- Watertight (IP68) housing for the battery and electronics of a floating pool robot; the water line lies at z 103.
- Datum: box centre in plan; heights from the keel; mm.
- Frame: a floor with its top at z 90.5 and its underside at z 88. Four 2.9 x 9.5 screws come up at (±28, ±22).
- Room: y −49 to 48. Leads rise at x ±128, 4 thick.
- Lid: flat, underside at z 158, on a 2.5 mm silicone cord; 2.9 x 9.5 screws. A board, 128 x 58, hangs from it down to z 134.
- Battery: 200 x 56 x 20, 0.44 kg, underside at z 107, held down from the lid.
- Two M4 x 8 electrodes at (−58, −10) and (−42, −10), heads below in the water, each with a 4 x 1.2 O-ring.
- Needed: 20,000 a year.

Every screw hole is a possible leak, so those for the feet and the lid never open into the inside. The four feet are 7.5 mm high with blind holes that stop 2 mm short of the inside. The ten lid screws bite into bosses outside the seal, at most 60 mm apart along the sides.

One injection moulding in ASA, with 2.5 mm walls, gives a tub of 225 x 71 mm at the rim. A 4 mm flange brings it to 247 x 93 mm, which clears the leads. The flange carries the cord's groove, 3.3 mm wide and 1.9 mm deep; it squeezes the cord by 24%.

The electrodes must pierce the floor. There it thickens to 4.5 mm, and a seat 0.9 mm deep closes on each O-ring, a squeeze of 25%.

Thin ribs form a cradle round the battery. They hold it 6.5 mm above the floor, clear of the electrodes' nuts and of any drop of water, and guide it in from above.

CAD program (build123d, mm):

```python
"""Box."""

import math
from build123d import *

SIDES = (1, -1)  # port, starboard
WALL = 2.5
DRAFT = 1
COVE, RIB_COVE = 1.25, 0.7  # radii of the inside corners between walls, and at the roots of ribs and bosses
PILOT = 2.3
BOSS = 6.6
BOSS_H = 10
BRIDGE_Z = 88  # underside of the frame's floor
BOX_Z = 98
BOX_TOP = 158
BOX_X = 112.5
BOX_HALF = 35.5
BOX_R = 9
BOX_WALL = 2.5
BOX_FLANGE = 11
FLANGE_T = 4
GROOVE_W = 3.3
GROOVE_H = 1.9
GROOVE_OUT = 1.2
GROOVE_R = 0.4
LID_SCREWS = [(x, side * 42.5) for side in SIDES for x in (-90, -30, 30, 90)] + [(side * 119.5, 0) for side in SIDES]
BOX_FEET = [(x, y) for x in (-28, 28) for y in (-22, 22)]
ELECTRODES = [(-58, -10), (-42, -10)]
ELECTRODE_Z = BOX_Z - 2
ELECTRODE_SEAT = (7, 0.9)
BATTERY, BATTERY_Z, CRADLE_X = (200, 56, 20), 107, (-84, 0, 84)


def tan(degrees):
    return math.tan(math.radians(degrees))


def peg(start, end, d, draft=DRAFT):
    """A round boss or hole, d across at its start, that narrows by the draft toward its end."""
    way = Vector(end) - Vector(start)
    plane = Plane(start, z_dir=way)
    return Solid.make_cone(d / 2, d / 2 - way.length * tan(draft), way.length, plane) if draft else Solid.make_cylinder(d / 2, way.length, plane)


def pegs(spots, z0, z1, d, draft=DRAFT):
    """The same, upright, at each spot."""
    return [peg((x, y, z0), (x, y, z1), d, draft) for x, y in spots]


def drafted(sketch, z0, z1, draft=DRAFT):
    """The sketch at the height z0, drawn up or down to z1 with draft."""
    faces = [Pos(0, 0, z0) * (face if face.normal_at().Z * (z1 - z0) > 0 else -face) for face in sketch.faces()]
    return Part([Solid.extrude_taper(face, (0, 0, z1 - z0), draft) if draft else Solid.extrude(face, (0, 0, z1 - z0)) for face in faces])


def block(xs, ys, r, z0, z1, draft=DRAFT):
    """A drafted block between those x and y, with corners of radius r."""
    with BuildSketch() as outline:
        with Locations((sum(xs) / 2, sum(ys) / 2)):
            RectangleRounded(abs(xs[1] - xs[0]), abs(ys[1] - ys[0]), r) if r else Rectangle(abs(xs[1] - xs[0]), abs(ys[1] - ys[0]))
    return drafted(outline.sketch, z0, z1, draft)


def end_edges(solid, end):
    """The edges round its top (-1) or its bottom (0)."""
    return solid.faces().sort_by(Axis.Z)[end].outer_wire().edges()


def rounded(solid, end, r):
    """The same solid with those edges rounded."""
    return solid.solid().fillet(r, end_edges(solid, end))


def inside_corners(part):
    """The edges at which two faces of a piece meet in a sharp inside corner."""
    sides = {}
    for face in part.faces():
        for edge in face.edges():
            sides.setdefault(edge, []).append((face.normal_at(edge @ 0.5), edge % 0.5))
    return ShapeList(edge for edge, ((normal, way), *other) in sides.items() if other and normal.cross(other[0][0]).dot(way) < -0.5)


def span(half, middle=0):
    return middle - half, middle + half


def box_block(out, z0, z1, draft=DRAFT):
    """The box's outline at its rim, moved out."""
    return block(span(BOX_X + out), span(BOX_HALF + out), BOX_R + out, z0, z1, draft)


floor = BOX_Z + BOX_WALL
with BuildPart() as box:
    add([rounded(box_block(0, BOX_TOP, BOX_Z), 0, COVE + BOX_WALL), box_block(BOX_FLANGE, BOX_TOP, BOX_TOP - FLANGE_T)])
    fillet(inside_corners(box.part), COVE)
    add(pegs(LID_SCREWS, BOX_TOP - 1, BOX_TOP - BOSS_H, BOSS) + pegs(BOX_FEET, BRIDGE_Z + WALL, BOX_Z + 1, BOSS, -DRAFT) + pegs(ELECTRODES, BOX_Z + 1, ELECTRODE_Z, 10.4))
    fillet(inside_corners(box.part), RIB_COVE)
    add(rounded(box_block(-BOX_WALL, BOX_TOP, floor), 0, COVE), mode=Mode.SUBTRACT)
    # the battery's cradle
    with BuildPart(mode=Mode.PRIVATE) as cradle:
        add([block(span(1, x), span(BOX_HALF - 2), 0, floor - 1, BATTERY_Z + 12, 0.5) for x in CRADLE_X])
        add([block((side * (BATTERY[0] / 2 - 3), side * (BOX_X - 2)), span(1, 22), 0, floor - 1, BATTERY_Z + 12, 0.5) for side in SIDES])
        add(block(span(BATTERY[0] / 2 + 0.3), span(BATTERY[1] / 2 + 0.3), 0, BATTERY_Z, BOX_TOP, -3), mode=Mode.SUBTRACT)
    add(cradle.part)
    fillet(box.edges(Select.NEW), RIB_COVE)
    add(box_block(GROOVE_OUT + GROOVE_W / 2, BOX_TOP, BOX_TOP - GROOVE_H, 0) - box_block(GROOVE_OUT - GROOVE_W / 2, BOX_TOP, BOX_TOP - GROOVE_H, 0), mode=Mode.SUBTRACT)
    fillet(inside_corners(box.part), GROOVE_R)
    add(pegs(LID_SCREWS, BOX_TOP, BOX_TOP - BOSS_H, PILOT, 0.5) + pegs(BOX_FEET, BRIDGE_Z + WALL, BOX_Z + 0.5, PILOT, 0.5) + pegs(ELECTRODES, ELECTRODE_Z, ELECTRODE_Z + ELECTRODE_SEAT[1], ELECTRODE_SEAT[0], 0), mode=Mode.SUBTRACT)
    add(pegs(ELECTRODES, ELECTRODE_Z, floor, 4.2, 0), mode=Mode.SUBTRACT)

result = box.part
```
